- Fixed half of the quick coupling between a crawler's lift and its camera head. 150 a year.
- Datum: the joint face; distances run back from it.
- Head side: a spigot 29.9 across and 18 long, with two O-rings. A 3 mm clocking pin, 18 straight above the centre, reaches 11 back. The coupling nut's thread, M45 × 1.5, reaches 7 back.
- Carrier side: front face 13 back, with a 36 mm bore 14 deep. Two M5 screws come in from the sides at 20 back, 3 above the socket's axis, and their tips stop 16.5 either side of the middle.
- A 12-way connector insert, 20 across and 7 long, starts at 19.
- The head bends the joint with up to 15 N m.
- Coupled in the field, with dirty hands; then under 5 m of water.

Crews make and break this joint in the street, so I turn it from 316, which keeps its thread and its sealing bore.

The bore is 30 mm and 19 mm deep, 1 mm more than the spigot, so the faces meet first. A chamfer leads the O-rings in. The M45 thread is 10 mm long, with a relief behind it. The hole for the clocking pin is 3.1 mm and 11.5 mm deep, so the pin never bottoms. The spigot enters first, then the pin, then the nut bites, so the head is already clocked when it is drawn home.

Behind, a 35.96 mm shank fills the carrier's bore. Two flats, 33 mm apart, take the locking screws and stop it from turning or pulling out. The shank is glued in all round, since nothing else keeps water out of the carrier here. Where bore and shank overlap, a 3 mm wall remains, and 1.5 mm at the flats. Bending there is about 7 MPa.

The part in CadQuery (millimetres):

```python
"""Camera socket. z runs back from the head's pan axis, so the joint face is at z = 127; x points up."""

import cadquery as cq

SIDES = (-1, 1)  # right, left
LEAD = 0.4
HEAD_AT = (-160, 5)
CARRIER_FRONT = -20
NECK = 127
CLOCK_R = 18
CLOCK_OUT = 11

SOCKET_BACK = CARRIER_FRONT - HEAD_AT[0]
# half section as (radius, z), chamfers included
CAMERA_SOCKET = [
    (15, NECK + 0.8),
    (15.8, NECK),
    (21.5, NECK),
    (22.5, NECK + 1),
    (22.5, NECK + 10),
    (21.3, NECK + 10),
    (21.3, SOCKET_BACK),
    (17.98, SOCKET_BACK),
    (17.98, SOCKET_BACK + 13.5),
    (17.48, SOCKET_BACK + 14),
    (10.3, SOCKET_BACK + 14),
    (10, SOCKET_BACK + 13.7),
    (10, NECK + 19),
    (15, NECK + 19),
]


def make_camera_socket():
    # flats for the two locking screws
    flats = (
        cq.Workplane("XY", origin=(0, 0, SOCKET_BACK + 3))
        .pushPoints([(0, s * 18.25) for s in SIDES])
        .rect(24, 3.5)
        .extrude(8)
    )
    return (
        cq.Workplane("XZ")
        .polyline(CAMERA_SOCKET)
        .close()
        .revolve(360, (0, 0), (0, 1))
        .cut(flats)
        .faces("<Z")
        .workplane(origin=(CLOCK_R, 0, NECK))
        .cskHole(3.1, 3.1 + 2 * LEAD, 90, depth=CLOCK_OUT + 0.5)
    )


result = make_camera_socket()
```
